- Job: gives one side screw of a pallet truck's plastic hood something to thread into. The hood weighs about 2 kg and is taken off for service.
- Datum: the screw's axis, which is horizontal and square to the steel side wall.
- The side wall is 4.8 mm thick. At the screw's height its front edge lies 10.5 mm behind the axis; the edge leans back 9° towards the top. The hood carries on from there, nearly flush with the wall.
- The M5 x 10 screw's head bears on a sleeve 3.8 mm long, which stands on the plane of the wall's inner face.
- Loads are vibration and knocks on the hood.
- Dry indoor use; 600 a year, for both sides of the truck.

The screw sits in front of the wall's edge, so the thread needs a piece that reaches out from behind the wall. A flat tab lapped on to the wall's inner face does this and puts its own face exactly where the sleeve must stand.

It is laser cut from 6.35 mm S235, tapped M5, and welded to the wall. The screw reaches 10 - 3.8 = 6.2 mm past the sleeve, so the plate uses all of its thread and the tip doesn't stand out behind.

The tab runs from 45 mm behind the axis to 9 mm ahead of it and is 40 mm high. About 34 mm therefore overlaps the wall at screw height, which gives a long weld for a small load. The front corners are rounded at 8 mm and the rear ones at 4 mm.

The part in CadQuery (millimetres):

```python
"""Hood tab."""

import cadquery as cq

T6 = 6.35

tab = (
    cq.Workplane("XZ")
    .moveTo(-18, 0)
    .rect(54, 40)
    .moveTo(0, 0)
    .circle(2.5)  # M5
    .extrude(T6 / 2, both=True)
    .edges("|Y and <X")
    .fillet(4)
    .edges("|Y and >X")
    .fillet(8)
)

result = tab
```
